The bow antenna of a survey boat stands on a tube that is taken off for transport. This foot closes the tube's lower end and holds it in a socket in the deck.

- Tube: 22 mm outside, 18 mm inside, bonded to the foot.
- Socket: a 22.2 mm bore, 58 mm deep to a flat shoulder; below the shoulder an M16 x 1.5 thread, 18 mm of it free. Two 3 mm holes, 2 mm above the shoulder and 22.5 mm below it, open the socket to the cabin, so no air is trapped under the O-ring.
- The pole goes in and out by hand, from above, without tools.
- Water on deck must not pass down the bore. An O-ring of 18 x 2.5 mm is to be used.
- A coaxial plug, 7.9 mm across, sits on the axis at the lower end and must mate as the pole goes home. Its 4 mm cable runs up the tube.
- In chop, 30 N acts sideways 580 mm above the shoulder.
- Salt spray. 40 a year.

Everything here is round and on one axis, so the foot is turned from 6061-T6 and anodised against salt.

An M16 x 1.5 thread at the bottom pulls the 22 mm shoulder down onto the socket's. Turning the whole pole is the only action needed, and the plug on the axis mates on the way. A relief of 13.8 mm diameter lets the shoulder seat fully. This is the weakest section: if the bore gave no side support, 30 N × 580 mm = 17.4 N m over 229 mm³ gives 76 MPa, well below the alloy's yield.

The O-ring groove has an 18.4 mm root. In the 22.2 mm bore that leaves 1.9 mm for a 2.5 mm cord, a squeeze of 24 %. The groove's middle is 10 mm above the shoulder, deep inside the bore.

An 8 mm bore takes plug and cable. Above, a spigot of 17.7 x 24 mm enters the tube with 0.15 mm all round for adhesive.

The model, in build123d:

```python
"""Pole foot. The pole screws into its socket by hand, from above; the coaxial plug on its axis mates as it goes down."""

from build123d import *

POLE_D = 22
TUBE_WALL = 2
POLE_END = (20, 8, 10, 18.4, 3.3, 18, 2.5)
POLE_THREAD, POLE_THREAD_L, POLE_ROOT, POLE_RELIEF, SPIGOT_L, SPIGOT_PLAY = 16, 18, 13.8, 3, 24, 0.3


def turned(*profile):
    """A solid of revolution about Z through (radius, height) corners."""
    return Solid.revolve(Face(Wire.make_polygon([(r, 0, z) for r, z in profile])), 360, Axis.Z)


def spigot(d, end):
    """The outline of a foot from its shoulder up into the tube."""
    r, top = (d - SPIGOT_PLAY) / 2 - TUBE_WALL, end[0] + SPIGOT_L
    return [(d / 2, end[0]), (r, end[0]), (r, top - 0.5), (r - 0.5, top)]


POLE_NOSE = [(POLE_THREAD / 2 - 1.2, -POLE_THREAD_L), (POLE_THREAD / 2, 1.2 - POLE_THREAD_L), (POLE_THREAD / 2, -POLE_RELIEF), (POLE_ROOT / 2, -POLE_RELIEF), (POLE_ROOT / 2, 0), (POLE_D / 2 - 0.8, 0), (POLE_D / 2, 2)]


def make_sleeve(bore_d, outside, z0, z1):
    """A plain ring; cut out of the foot, it leaves the O-ring's groove."""
    with BuildPart() as sleeve:
        add(turned((bore_d / 2, z0), (outside / 2, z0), (outside / 2, z1), (bore_d / 2, z1)))
    return sleeve.part


d = POLE_D
end = POLE_END
nose = POLE_NOSE

_, way, seal, root, width, _, _ = end
outline = nose + spigot(d, end)
with BuildPart() as foot:
    add(turned((way / 2, nose[0][1]), *outline, (way / 2, outline[-1][1])))
    add(make_sleeve(root, d + 1, seal - width / 2, seal + width / 2), mode=Mode.SUBTRACT)

result = foot.part
```
